Frame for a two-jaw gripper on a robot arm. Zero is the centre of the tool face; x is the jaws' direction, z points away from the arm.

- Tool face: ISO 9409-1-50-4-M6, recess Ø31.5 × 4, dowel on +x, with a Ø25 contact block in the centre.
- Two end blocks, 52 wide, seat at z 29 from x ±61 to ±90. Their M4 screws come from below at (±82, ±22).
- Jaw carriages, 52 wide, slide above z 29.5.
- Motor Ø22 from x 12 to 68, axis at z 17.6. Its 44 mm wide bracket stands at z 5, with M3 screws at x 8.75, y ±17.
- A launch-lock hook with a Ø10 stub, 14 long, sits in the +x end at z 18.
- Loads: 60 N at z 80, emergency stop included; 9.5 N m of bending from the jaws.
- Room 200 × 60 mm. Sandy surroundings. Three a year.

The motor lies under the jaws, so the frame becomes a trough, 180 × 52 × 29, milled from one block of 6061. Bent or screwed sheet would need extra pieces for the hook and the end blocks.

The well is 150 long. It leaves 15 mm of solid metal at each end, where the M4 screws pass and the hook's stub finds its seat. The 2.5 mm side walls leave the bracket 1.5 mm on each side and shield the motor from knocks. The well's 5.5 mm corner radii allow a stout cutter at 24 mm depth.

The floor is 5 mm. Even at the middle, where the 25 mm contact hole weakens it, the jaws' 9.5 N m gives only 10 MPa. Below the floor a 3 mm spigot centres the frame in the tool's recess, and a dowel hole sets its angle.

The top stops 0.5 mm under the carriages.

The model, in OpenSCAD:

```openscad
// Gripper frame.

$fn = 96;
eps = 0.01;

CLEAR_M4 = 4.5;
CLEAR_M6 = 6.6;
EDGE = 0.3;  // lead-in on every turned edge
SLIP = 0.12;  // play of a spigot between links
// ISO 9409-1-50-4-M6
TOOL_PCD = 50;
TOOL_COUNT = 4;
TOOL_START = 45;  // first angle
TOOL_PILOT = 31.5;
TOOL_PILOT_H = 4;
TOOL_PIN = 6;
TOOL_WAY = 25;
GRIP_L = 180;
GRIP_W = 52;
FRAME_H = 29;
FRAME_FLOOR = 5;
FRAME_WALL = 2.5;
WELL_L = 150;
BLOCK_SCREW = [82, 22];
DRIVE_X = 12;
BRACKET_T = 6.5;
BRACKET_SCREW_Y = 17;
HOOK_Z = 18;
HOOK_STUB = 10;

WELL_R = 5.5;

module rounded_block(l, w, h, r) {
    linear_extrude(h)
        offset(r)
            square([l - 2 * r, w - 2 * r], center = true);
}

module spigot() {
    d = TOOL_PILOT - SLIP;
    translate([0, 0, 1 - TOOL_PILOT_H]) {
        cylinder(h = EDGE, d1 = d - 2 * EDGE, d2 = d);
        translate([0, 0, EDGE])
            cylinder(h = TOOL_PILOT_H - EDGE, d = d);
    }
}

module floor_hole(d) {
    translate([0, 0, -eps])
        cylinder(h = FRAME_FLOOR + 2 * eps, d = d);
}

difference() {
    union() {
        difference() {
            rounded_block(GRIP_L, GRIP_W, FRAME_H, 2);
            translate([0, 0, FRAME_FLOOR])
                rounded_block(WELL_L, GRIP_W - 2 * FRAME_WALL, FRAME_H, WELL_R);
        }
        spigot();
    }

    translate([0, 0, -TOOL_PILOT_H])
        cylinder(h = TOOL_PILOT_H + FRAME_FLOOR + 1, d = TOOL_WAY);

    for (i = [0 : TOOL_COUNT - 1])
        rotate([0, 0, TOOL_START + i * 360 / TOOL_COUNT])
            translate([TOOL_PCD / 2, 0, 0])
                floor_hole(CLEAR_M6);

    translate([TOOL_PCD / 2, 0, 0])
        floor_hole(TOOL_PIN + 0.1);

    for (y = [-1, 1])
        translate([DRIVE_X - BRACKET_T / 2, y * BRACKET_SCREW_Y, 0])
            floor_hole(3);

    for (x = [-1, 1], y = [-1, 1])
        translate([x * BLOCK_SCREW[0], y * BLOCK_SCREW[1], -eps])
            cylinder(h = FRAME_H + 2 * eps, d = CLEAR_M4);

    translate([WELL_L / 2 - eps, 0, HOOK_Z])
        rotate([0, 90, 0])
            cylinder(h = (GRIP_L - WELL_L) / 2 + 2 * eps, d = HOOK_STUB);
}
```
